Wanted: the screw-in cover of a small spring-shut tap, 20,000 a year. The barrel's rim is zero, up is positive.

The barrel is 24.4 mm across, with a 3/4-16 thread (19.05 mm) 7 mm deep, then a 17.3 mm bore down to a ledge at −14. A silicone cup's rim, 2.5 mm thick, lies on the ledge and wants a 20% squeeze from your part.

A round stem, 10 mm, slides up through the cover by 3.2 mm and must also swivel. Its 12.9 mm collar has its top at −9 when shut. On it stands a spring, 12.6 mm outside, which needs 11 mm of length and pushes up with 7.5 to 13 N.

A lever on the stem, 17 mm wide, rolls its foot on your top face, which belongs at +5. It may be turned to any direction, and a thumb adds up to 20 N. Users unscrew the cover for washing, then autoclave it at 121 °C.

PP bears the autoclave and lets the lever's foot slide. Injection moulding forms the thread between jaws, so no thread cutting is needed.

The nose ends at −12, which leaves 2 mm for the cup's rim when the head lands on the barrel: the 20% asked for, whatever the user's torque.

The spring's ceiling is at +2, 11 mm above the collar, under a roof 3 mm thick. The bore is 13.4 mm and narrows upward only to 13.1 mm for draft, so the 12.9 mm collar runs free. A 10.25 mm hole guides the stem.

The top is a plain flat ring, because the lever may point anywhere. The head is 22.5 mm across, inside the barrel's outline, with two spanner flats 21 mm apart. They take little from the lever's track and may end at any angle.

The model, in FreeCAD:

```python
"""Bonnet. Screws down on the barrel's rim; its nose clamps the seat cup, and its top is the cams' track all round.

Z points up, and the barrel's rim, the brief's zero, is at z = 55.
"""

import math

import FreeCAD as App
import Part
from FreeCAD import Vector

BARREL_TOP = 55
SQUEEZE = 0.2
BONNET_D, BONNET_TOP = 22.5, 60
BONNET_FLATS = 21
BONNET_THREAD = 19.05
BONNET_THREAD_END = 48.5
BONNET_BORE, BONNET_CEILING, NOSE_D = 13.4, 57, 17.3
LEDGE_Z = 41
CUP_RIM = 2.5
STEM_D = 10
PLAY, DRAFT = 0.25, 1


def head_outline(z, inset=0):
    """The head's outline at height z: a circle with two flats, drawn in by inset."""
    r = BONNET_D / 2 - inset
    y = BONNET_FLATS / 2 - inset
    x = math.sqrt(r ** 2 - y ** 2)
    return Part.Wire([
        Part.Arc(Vector(x, -y, z), Vector(r, 0, z), Vector(x, y, z)).toShape(),
        Part.LineSegment(Vector(x, y, z), Vector(-x, y, z)).toShape(),
        Part.Arc(Vector(-x, y, z), Vector(-r, 0, z), Vector(-x, -y, z)).toShape(),
        Part.LineSegment(Vector(-x, -y, z), Vector(x, -y, z)).toShape(),
    ])


foot = LEDGE_Z + CUP_RIM * (1 - SQUEEZE)

# Head
lean = (BONNET_TOP - BARREL_TOP) * math.tan(math.radians(DRAFT))
head = Part.makeLoft([head_outline(BARREL_TOP), head_outline(BONNET_TOP, lean)], True, True)
head = head.makeFillet(0.3, [e for e in head.Edges if e.CenterOfMass.z > BONNET_TOP - 0.01])

# Thread and nose
thread = Part.makeCylinder(BONNET_THREAD / 2, BARREL_TOP - BONNET_THREAD_END, Vector(0, 0, BONNET_THREAD_END))
nose = Part.makeCone(NOSE_D / 2 - 0.2, NOSE_D / 2 - 0.1, BONNET_THREAD_END - foot, Vector(0, 0, foot))
bonnet = head.fuse(thread).fuse(nose)

# Bore, with a chamfered mouth and a rounded ceiling
mouth = Part.makeCone(BONNET_BORE / 2 + 0.4, BONNET_BORE / 2, 0.6, Vector(0, 0, foot))
bore = Part.makeCone(BONNET_BORE / 2, BONNET_BORE / 2 - 0.15, BONNET_CEILING - foot - 0.6, Vector(0, 0, foot + 0.6))
bore = bore.makeFillet(0.3, [e for e in bore.Edges if e.CenterOfMass.z > BONNET_CEILING - 0.01])
stem_hole = Part.makeCylinder((STEM_D + PLAY) / 2, BONNET_TOP)
bonnet = bonnet.cut(bore).cut(mouth).cut(stem_hole)

result = bonnet.removeSplitter()
Part.show(result)
```
